A potted pressure sensor tells a swimming robot its depth. Design the holder that fixes it on the 5 mm deck.

The sensor is a cylinder, Ø7 × 20 mm. It measures at one end, and a Ø4.5 cable leaves the other. The measuring end must face down, close to the deck, with free access to the water. The cable comes from one side, over the top of the holder, and is short, so it should have to turn as little as possible.

One M3 × 12 screw with a 0.5 mm washer comes up through the deck. The sensor is glued in. It works in fresh water down to 2 m, and there is no load beyond the cable's own stiffness. Five a year.

One printed piece combines a post for the screw and a barrel for the sensor. PA12 powder printing suits a leaning bore at five a year, and the part is built standing on its feet.

The barrel is Ø11 with a Ø7.4 bore, which leaves 0.2 mm all round for glue. It leans 22° toward the side from which the cable comes, so the cable turns 22° less on its way down into it. The sensor stands 1 mm proud at the top.

The sensor seats 8 mm up the barrel. Below it a Ø3 port meets a Ø3.4 cross hole that is open on both sides. Water enters about 5 mm above the deck, and air can leave the cross hole. The port ends blind about 1 mm above it, so a bubble can stay under the sensor. It passes the pressure on: surface tension in a Ø3 hole adds or takes at most 4 × 0.073 N/m / 0.003 m = 97 Pa, so the depth reads wrong by about 1 cm at most.

The post is 8 × 9 mm and 22 mm high, joined to the barrel. It holds a threaded insert in a hole 8 mm deep, long enough for the 6.5 mm of screw that comes through the deck.

The model, in CadQuery:

```python
"""Sensor stand. A post screwed to the deck, and a leaning barrel in which the depth sensor looks down at its port."""

import cadquery as cq

INSERT_D = 4
INSERT_HOLE = 7
PRINT_PLAY = 0.2
STAND_W = 11
STAND_LEAN = 22
STAND_POST, STAND_H, STAND_TOE = (-11, -3), 22, 9
STAND_SCREW = sum(STAND_POST) / 2
SENSOR_D, SENSOR_L, SENSOR_SEAT, SENSOR_PORT = 7, 20, 8, 3


def side(y):
    """The upright plane at y, with x and z as its axes; it looks toward -y."""
    return cq.Workplane("XZ", origin=(0, y, 0))


SENSOR_PLACE = cq.Location((STAND_TOE, 0, 0), (0, -STAND_LEAN, 0))

reach = SENSOR_SEAT + SENSOR_L - 1
barrel = cq.Workplane(cq.Plane(SENSOR_PLACE)).circle(STAND_W / 2).extrude(reach, both=True)
post = (
    side(STAND_W / 2 - 1)
    .polyline([
        (STAND_POST[0], 0),
        (STAND_POST[1], 0),
        (STAND_POST[1], STAND_H / 2),
        (STAND_POST[1] + 5, STAND_H - 5),
        (STAND_POST[1], STAND_H),
        (STAND_POST[0], STAND_H),
    ])
    .close()
    .extrude(STAND_W - 2)
)
above_deck = cq.Workplane("XY").box(4 * reach, 4 * reach, 2 * reach, centered=(True, True, False))

seat = cq.Plane(SENSOR_PLACE * cq.Location((0, 0, SENSOR_SEAT)))
bore = cq.Workplane(seat).circle(SENSOR_D / 2 + PRINT_PLAY).extrude(2 * SENSOR_L)
port = cq.Workplane(seat).circle(SENSOR_PORT / 2).extrude(-SENSOR_PORT)
cross = cq.Plane(SENSOR_PLACE * cq.Location((0, 0, SENSOR_SEAT - SENSOR_PORT), (90, 0, 0)))
cross_hole = cq.Workplane(cross).circle(SENSOR_PORT / 2 + 0.2).extrude(STAND_W, both=True)
screw_hole = cq.Workplane("XY").center(STAND_SCREW, 0).circle(INSERT_D / 2).extrude(INSERT_HOLE + 1)

result = (
    barrel.union(post)
    .intersect(above_deck)
    .cut(bore)
    .cut(port)
    .cut(cross_hole)
    .cut(screw_hole)
)
```
